- Floor of a table's storage trough, under magazines and books: 250 N, spread.
- Datum: heights from the ground, lengths from the table's middle.
- Its top face is at 266 mm, so that a 215 mm magazine clears a lid at 485 mm.
- Side walls, 25 mm thick: inner faces 150 mm either side of centre at that height, leaning out 15°. They carry this part and may be cut into.
- Front panel: inner face 243 mm forward at that height, leaning out 14°.
- Rear panel: inner face 232 mm back, leaning out 24°.
- Four 4 mm leg screws come through the walls and end about 20 mm inside its side edges; they help to hold the legs.
- It must not push the walls apart when humidity changes.
- 300 a year.

Solid pine with its grain running front to back would grow about 3 mm over this width and force the walls apart. Plywood stays put, so the floor is a plain sawn strip of 15 mm plywood.

It is 310 mm wide with square side edges. Because the walls lean, it enters them by 5 mm at its top face and 9 mm at its underside, enough for a glued groove.

The load does not set the thickness: 250 N over a 300 mm span gives about 0.5 MPa. The leg screws do. They enter about 2 mm below the middle of the 15 mm edge, which leaves about 3.5 mm of wood under a 4 mm screw.

The ends are bevelled 14 and 24 degrees to butt on the front and rear panels. Each side edge has pilots for two leg screws and for one more screw through the wall.

The model, in FreeCAD:

```python
"""Bottom.

The origin is at the table's middle, halfway through the board's thickness, 258.5 mm above the ground.
x points to the rear, y to the left as seen from the front, and z up.
"""

import FreeCAD as App
import Part
from FreeCAD import Vector
from math import acos, cos, radians, sin, tan

BOARD = 25
KEEL_X = 169
KEEL_Z = 240
FRONT_Y, REAR_Y = -237, 253
SIDE_LEAN, FRONT_LEAN, REAR_LEAN = 15, 14, 24
REAR_INSET = 5  # the rear panel stands in from the sides' ends
BOTTOM = 15
BOTTOM_WIDTH = 310
BOTTOM_Z = 251  # a 215 x 280 magazine stands on its long edge under the shut lid
LEG = 50
FOOT_X, FOOT_Y, SPLAY, RAKE = 216, 255, 7, 15
BUN = 24.5
BUN_R = 16
PILOT_D = 2.6
BOTTOM_SCREW = 30
LONG_SCREW = 70
SINK, TIP_ROOM = 10, 1  # depth of a body screw's head, and room past a tip
LEG_SKEW = 12  # the leg screws rise from their buttons' holes, so that the lower one runs on into the bottom
STEM = 5
LEG_BUTTON_AT = (-8, 255)  # across and along the leg
LEG_SINK = STEM + TIP_ROOM
LEG_TILT = acos(cos(radians(SPLAY)) * cos(radians(RAKE)))
FOOT_Z = BUN_R * (1 - cos(LEG_TILT)) + (BUN - BUN_R) * sin(LEG_TILT)


def wall(keel, lean, z, depth=0):
    """How far out a leaning face stands at height z, or a plane so deep behind it."""
    return keel + (z - KEEL_Z) * tan(radians(lean)) - depth / cos(radians(lean))


def pos(x=0, y=0, z=0):
    return App.Placement(Vector(x, y, z), App.Rotation())


def rot(axis, angle):
    return App.Placement(Vector(0, 0, 0), App.Rotation(axis, angle))


X, Y, Z = Vector(1, 0, 0), Vector(0, 1, 0), Vector(0, 0, 1)
MID_Z = BOTTOM_Z + BOTTOM / 2
AT_BOTTOM = pos(z=MID_Z) * rot(Z, 90)
AT_LEG = pos(FOOT_X, -FOOT_Y, FOOT_Z) * rot(Y, -SPLAY) * rot(X, -RAKE)
BUTTON_SEAT = pos(LEG / 2, *LEG_BUTTON_AT) * rot(Y, 90)
LOWER_HEAD = AT_LEG * BUTTON_SEAT * pos(z=-LEG_SINK / 2) * rot(Y, LEG_SKEW) * pos(z=-LEG_SINK / 2)

# the board, its ends cut to the leaning front and rear panels
low, high = BOTTOM_Z, BOTTOM_Z + BOTTOM
profile = [
    Vector(-wall(-FRONT_Y, FRONT_LEAN, low), -BOTTOM_WIDTH / 2, -BOTTOM / 2),
    Vector(wall(REAR_Y, REAR_LEAN, low, REAR_INSET + BOARD), -BOTTOM_WIDTH / 2, -BOTTOM / 2),
    Vector(wall(REAR_Y, REAR_LEAN, high, REAR_INSET + BOARD), -BOTTOM_WIDTH / 2, BOTTOM / 2),
    Vector(-wall(-FRONT_Y, FRONT_LEAN, high), -BOTTOM_WIDTH / 2, BOTTOM / 2),
]
bottom = Part.Face(Part.makePolygon(profile + profile[:1])).extrude(Vector(0, BOTTOM_WIDTH, 0))

# pilot holes for the screws through the sides
side_joint = Vector((FRONT_Y + REAR_Y) / 2, wall(KEEL_X, SIDE_LEAN, MID_Z, BOARD), 0)
inward = Vector(0, -cos(radians(SIDE_LEAN)), sin(radians(SIDE_LEAN)))
side_pilot = Part.makeCylinder(
    PILOT_D / 2, BOTTOM_SCREW + TIP_ROOM, side_joint + inward * (SINK - BOARD), inward
)
side_pilots = [side_pilot, side_pilot.mirror(Vector(0, 0, 0), Y)]

# pilot holes for the lower leg screws, one at each corner
head = AT_BOTTOM.inverse() * LOWER_HEAD
leg_pilot = Part.makeCylinder(
    PILOT_D / 2, LONG_SCREW + TIP_ROOM, head.Base, head.Rotation.multVec(Vector(0, 0, -1))
)
leg_pilots = [leg_pilot, leg_pilot.mirror(Vector(0, 0, 0), Y)]
leg_pilots += [pilot.mirror(Vector(0, 0, 0), X) for pilot in leg_pilots]

result = bottom.cut(side_pilots + leg_pilots)
Part.show(result)
```
